Two identical supports, 156 mm apart, carry the front suspension of a robot cart and hang from 25 mm steel cross tubes whose underside is 193 mm above the axle line. Each takes four M10 pivot bolts at 55 mm either side of the middle and 52 above and below the axle, with up to 1 kN at each, square to the cart's length, while a skid puts 576 N sideways into each support at ground level, 150 below the axle; a strut near the foot takes the fore-and-aft push. A steering plate is welded between them with its top 82 above the axle; the gearmotor on it, 96 wide and 52 high, or 57 at the lead outlet behind the support, must lift 52 to clear its shaft and then slide out rearward through the support, which works outdoors and is needed 200 times a year.

With the fore-and-aft push taken by a strut, the main loads lie in the plate's own plane, so a flat laser-cut part does the work. I use 4 mm S355, welded into the frame and powder coated with it. A pivot bolt's 1 kN on 10.3 x 4 mm is 24 MPa.

The gearmotor sets the top. Its body leaves at a height of 52 + 52 = 104 mm above its seat, and its lead outlet, at 52 + 57 = 109 mm, passes 2 mm under the cross tube, so a notch 100 wide and 111 high is cut down to the steering plate. That leaves two ears, 25 mm wide, to reach the cross tube.

The ears are the weak section. The skid bends each by 288 N x 55 mm = 16 N m, or 38 MPa on 417 mm3. Its tipping moment adds at most 198 N m / 125 mm = 1.6 kN along an ear, another 16 MPa.

The plate is 150 mm wide, which leaves 15 mm of metal beside each pivot hole. A 70 x 60 mm window takes out metal between the pivots.

CAD program (CadQuery, mm):

```python
"""Bulkhead. Carries the four wishbone pivots; the steering motor lies in its notch. The origin is at axle height."""

import cadquery as cq

TYRE_D = 300
AXLE_Z = TYRE_D / 2
DECK_Z = 385
DECK_POST_H = 17
TUBE = 25
FRAME_TOP = DECK_Z - DECK_POST_H
FRAME_UNDER = FRAME_TOP - TUBE
BULKHEAD_T = 4
BULKHEAD_W = 150
BULKHEAD_Z = 82
PIVOT_Y = 55
PIVOT_RISE = 52
STEER_TOP = 232

half, low, top, notch = BULKHEAD_W / 2, BULKHEAD_Z - AXLE_Z, FRAME_UNDER - AXLE_Z, STEER_TOP - AXLE_Z

plate = (
    cq.Workplane("XY")
    .polyline([(-half, low), (half, low), (half, top), (50, top), (50, notch), (-50, notch), (-50, top), (-half, top)])
    .close()
    .extrude(BULKHEAD_T)
    .edges(cq.selectors.BoxSelector((-51, notch - 1, 1), (51, notch + 1, BULKHEAD_T - 1)))
    .fillet(10)
    .edges(cq.selectors.BoxSelector((-half - 1, low - 1, 1), (half + 1, low + 1, BULKHEAD_T - 1)))
    .fillet(14)
)

window = (
    cq.Workplane("XY", origin=(0, 25, 0))
    .rect(70 - 2 * 12, 60 - 2 * 12)
    .offset2D(12)
    .extrude(BULKHEAD_T)
)

holes = (
    cq.Workplane("XY")
    .rarray(2 * PIVOT_Y, 2 * PIVOT_RISE, 2, 2)
    .circle(10.3 / 2)
    .extrude(BULKHEAD_T)
)

result = plate.cut(window).cut(holes)
```
